- Two of these close the flanks of a round floor robot, left and right, and let part of the fan's air out: 100,000 a year.
- Datum: the robot's upright axis and the floor, X forward, Y to the side, in mm. The piece is centred 113° from straight ahead.
- Its skin continues the body: radius 175 at Z 67, leaning in 0.6° downward.
- Above, an ABS frame at Z 67 hangs a lap behind it, outer radius 172.9, down to Z 64.
- Below, the chassis ends at Z 22, with a lip of outer radius 172.4 up to Z 25.
- In front, the bumper's end comes back as far as X −9.5.
- Behind, a bin slides out along X, with its side at Y 126.2.
- A hand lifting the full robot by its flanks loads each with 16 N. Dusty indoor air.

One shape serves both sides if it is symmetrical about its own middle, so that is how I draw it. It is moulded in ABS, which welds to the frame's lap.

The mould opens outward along the middle bearing. All 122 vents run parallel to that line, so the cavity forms them without slides. The two ends are parallel too, 117 mm apart, and keep clear of bumper and bin.

The wall is 2 mm thick and 45 mm high. Each vent starts as a 2.7 mm dimple and narrows to a 1.3 mm hole, so it looks larger than it is. Seven staggered rows leave at least 1.5 mm between dimples. The holes total 122 × 1.33 = 162 mm². That is little for a fan, so most of the air must leave by other gaps.

The part in build123d (millimetres):

```python
"""Side wall. The origin is on the robot's axis at the floor, but here X runs along the wall, Y up, and Z outward through its middle."""

from functools import cache
from math import cos, radians, sin, sqrt, tan
from build123d import *

WALL = 2
DRAFT, RIB_DRAFT = 1, 0.6
BODY_R, HEIGHT = 175, 80
SKIRT_Z = 22
RIM_Z = 67
VENT_HALF = 58.5
VENT_D, VENT_COLUMNS, VENT_ROWS, VENT_PITCH, VENT_RISE, VENT_Z = (2.7, 1.3), 18, 7, 2.1, 3, 34


def polar(radius, angle, centre=(0, 0)):
    return centre[0] + radius * cos(radians(angle)), centre[1] + radius * sin(radians(angle))


def rect(x0, x1, y0, y1, corner=0):
    with BuildSketch() as sketch:
        with Locations(((x0 + x1) / 2, (y0 + y1) / 2)):
            size = abs(x1 - x0), abs(y1 - y0)
            RectangleRounded(*size, corner) if corner else Rectangle(*size)
    return sketch.face()


def outline(*points):
    """A closed sketch through corners (u, v); a corner (u, v, r) is rounded to r."""
    with BuildSketch() as sketch:
        area = sum(a[0] * b[1] - a[1] * b[0] for a, b in zip(points, points[1:] + points[:1]))
        Polygon(*[p[:2] for p in (points if area > 0 else points[::-1])], align=None)
        for u, v, *radius in points:
            if radius:
                fillet(sketch.vertices().sort_by_distance((u, v, 0))[0], radius[0])
    return sketch.face()


def prism(sketch, z0, z1, draft=DRAFT, on=Plane.XY):
    """The sketch extruded from z0 to z1 above a plane; it narrows by the draft on its way."""
    solids = []
    for face in sketch if isinstance(sketch, list) else [sketch]:
        solid = Solid.extrude(Pos(0, 0, z0) * face, (0, 0, z1 - z0))
        if draft:
            flanks = [f for f in solid.faces() if abs(f.normal_at().Z) < 0.5]
            solid = solid.draft(flanks, Plane((0, 0, z0), z_dir=(0, 0, z1 - z0)), draft)
        solids.append(on * solid)
    return solids


def lathe(profile, at=(0, 0), start=0, end=360):
    """A profile in (radius, z) revolved about an upright axis."""
    return Pos(*at) * Rot(0, 0, start) * Solid.revolve(Plane.XZ * profile, end - start, Axis.Z)


def trim(solids):
    add(solids, mode=Mode.INTERSECT)


def remove(solids):
    add(solids, mode=Mode.SUBTRACT)


def facing(angle, at=(0, 0, 0)):
    """An upright sketch plane that looks outward at this bearing: u runs anticlockwise, v up."""
    return Plane(at, x_dir=polar(1, angle + 90), z_dir=polar(1, angle))


def side_radius(z):
    return BODY_R - (RIM_Z - z) * tan(radians(RIB_DRAFT))


def skin(outer, inner, z0=SKIRT_Z, z1=RIM_Z, start=0, end=360):
    """The layer of the body's side between two depths; the side narrows downward."""
    return lathe(outline(*[(side_radius(z) - depth, z) for depth, z in ((outer, z0), (outer, z1), (inner, z1), (inner, z0))]), start=start, end=end)


def radial(bearing):
    """Turns what lies at this bearing so that outward is +Z."""
    return facing(bearing).location.inverse()


@cache
def make_side_wall():
    vents = [(BODY_R * sin(radians(VENT_PITCH * (k - (VENT_COLUMNS - 2 + row % 2) / 2))), VENT_Z + row * VENT_RISE)
             for row in range(VENT_ROWS) for k in range(VENT_COLUMNS - 1 + row % 2)]
    with BuildPart() as part:
        add(radial(0) * skin(0, WALL, start=-25, end=25))
        trim(prism(rect(-VENT_HALF, VENT_HALF, 0, HEIGHT), 150, 180, 0)[0])
        dimple, hole = (d / 2 for d in VENT_D)
        vent = lathe(outline((0, -4), (hole, -4), (hole, -1.1), (dimple, -0.1), (dimple, 2), (0, 2)))
        remove([Pos(u, v, sqrt(side_radius(v) ** 2 - u ** 2) - abs(u) / 130) * vent for u, v in vents])
    return part.part


result = make_side_wall()
```
